A robot's waist turns ±180° on a hollow gear shaft, and its cables rise through the middle. This part leads them through and keeps the gear oil away from them. Heights are from the floor of a shallow recess in the frame, downward.

- Frame: a 60 mm bore, about 11 mm deep, in that recess, which is 72 mm across. The part turns with the frame.
- Gear shaft, fixed to the base: bore 70 mm, narrowing to 62 mm from 123 mm down. The part must reach into the narrow bore without touching.
- Lip seal in the gear shaft, for a 60 mm track, from 18 to 26 mm down. It rubs at up to 150°/s, in oil.
- Cables: a loose jacket about 16 mm thick, which twists and sways, so leave it all the room there is.
- Goes in from above, after the seal.
- 1,000 a year.

The seal needs a hard, round 60 mm track, and the cables want the widest bore. A steel tube does both: 60 mm outside and 55 inside, with a 2.5 mm wall. It is C45, turned from tube, because that steel can be induction-hardened just where the lip runs and then ground.

The 15 mm under the collar are 0.04 mm oversize, and the upper 11 of them press into the frame. The collar, 71 mm across and 4 thick, stops it on the recess's floor, so its depth needs no setting.

The tube is 141 mm long. It ends 14 mm inside the shaft's narrow bore, with at least 1 mm of air all round, so the jacket meets no open step on its way up. Edges are chamfered 1 mm, as the inner ones would otherwise chafe the jacket. For the seal's lip such a chamfer on the lower end is too short and too steep: it narrows the end only to 58 mm, at 45°, where ISO 6194 asks for 56 mm on a 60 mm shaft, at 30° or less. The lip could fold or be cut on the way in, and then let oil down to the cables. So the lower end has a 30° cone instead, 3.5 mm long, from 56 mm up to 60, and the corner above it is polished smooth. That leaves 0.5 mm of wall at the end, so the bore's edge there gets only a 0.2 mm chamfer, which is polished round to spare the jacket.

CAD program (CadQuery, mm):

```python
"""Cable tube. z runs upward, and the recess's floor, on which the collar stands, is at z = 337."""

import cadquery as cq

TIGHT = 0.04
TUB_FLOOR = 334
TUBE_COLLAR = TUB_FLOOR + 3
TUBE_MOUTH, TUBE_BORE = TUBE_COLLAR + 4, 55
# A 30 degree cone leads the seal's lip on, as in ISO 6194; the corner above it and the bore's edge below are polished round, which isn't drawn
TUBE_FOOT, TUBE_TIP, TUBE_LEAD = 200, 56, 3.5
TUBE, COLLAR = 60, 71  # outside diameters
EDGE = 1  # chamfer on the collar and the bore's mouth
FOOT_EDGE = 0.4 * (TUBE_TIP - TUBE_BORE) / 2  # smaller, as the foot's rim is narrow

# (radius, z) corners, up the outside and down the bore
points = [
    (TUBE_BORE / 2 + FOOT_EDGE, TUBE_FOOT),
    (TUBE_TIP / 2, TUBE_FOOT),
    (TUBE / 2, TUBE_FOOT + TUBE_LEAD),
    (TUBE / 2, TUBE_COLLAR - 15),
    ((TUBE + TIGHT) / 2, TUBE_COLLAR - 15),
    ((TUBE + TIGHT) / 2, TUBE_COLLAR),
    (COLLAR / 2 - EDGE, TUBE_COLLAR),
    (COLLAR / 2, TUBE_COLLAR + EDGE),
    (COLLAR / 2, TUBE_MOUTH - EDGE),
    (COLLAR / 2 - EDGE, TUBE_MOUTH),
    (TUBE_BORE / 2 + EDGE, TUBE_MOUTH),
    (TUBE_BORE / 2, TUBE_MOUTH - EDGE),
    (TUBE_BORE / 2, TUBE_FOOT + FOOT_EDGE),
]

result = cq.Workplane("XZ").polyline(points).close().revolve(360, (0, 0, 0), (0, 1, 0))
```
